Where the drive rod of our cold head enters the cylinder, a seal must part two helium spaces. Below it the pressure swings between 7 and 23 bar; above it stays at 7. What leaks past does no cooling.

The rod is hardened steel, ground to 11.94 mm. It moves 24 mm up and down, 72 times a minute, and the seal should last 12,000 hours. Oil isn't allowed, because it would travel to the cold end and freeze there.

The seal's room is a bore 17.5 mm across and 3.2 mm high. Its roof has a 12.6 mm hole for the rod; a guide bush closes it from below. A 14 x 2 mm O-ring is put into the room first, and the seal is then pushed up into it. The O-ring seals the outside and presses the seal onto the rod. One per cold head, 300 a year.

The seal rubs on the rod for 12,000 hours without oil, so it is PTFE, filled with 25% carbon and graphite against wear. It is turned from rod and parted off; a mould wouldn't pay for 300 a year.

The O-ring does the pressing. The seal is 14 mm outside, which leaves the 2 mm cord 1.75 mm in the 17.5 mm bore, a squeeze of 12.5%. The seal's bore is 11.94 mm, the same as the rod, so this squeeze holds it in contact from the start. The wall is only 1.03 mm thick, so it yields to the O-ring and can follow as the bore wears.

It is 3 mm high in a room of 3.2 mm, so the bush doesn't clamp it and it can settle on the rod.

The upper outside edge is a cone, 0.4 mm deep at 30° to the axis. It opens the O-ring as the seal is pushed up; a square edge could catch the cord and cut it.

The part in CadQuery (millimetres):

```python
"""Rod seal."""

from math import radians, tan
import cadquery as cq

ROD_RING = (14, 2)
LEAD_ANGLE = 30
SLIP = 0.06
SEAL_LEAD = 0.4
ROD_SEAL_W = 3
ROD_D = 12

d, cone = ROD_RING[0], SEAL_LEAD / tan(radians(LEAD_ANGLE))
bore_r = (ROD_D - SLIP) / 2

result = (
    cq.Workplane("XZ")
    .polyline(
        [
            (bore_r, 0),
            (d / 2, 0),
            (d / 2, ROD_SEAL_W - cone),
            (d / 2 - SEAL_LEAD, ROD_SEAL_W),
            (bore_r, ROD_SEAL_W),
        ]
    )
    .close()
    .revolve(360, (0, 0, 0), (0, 1, 0))
)
```
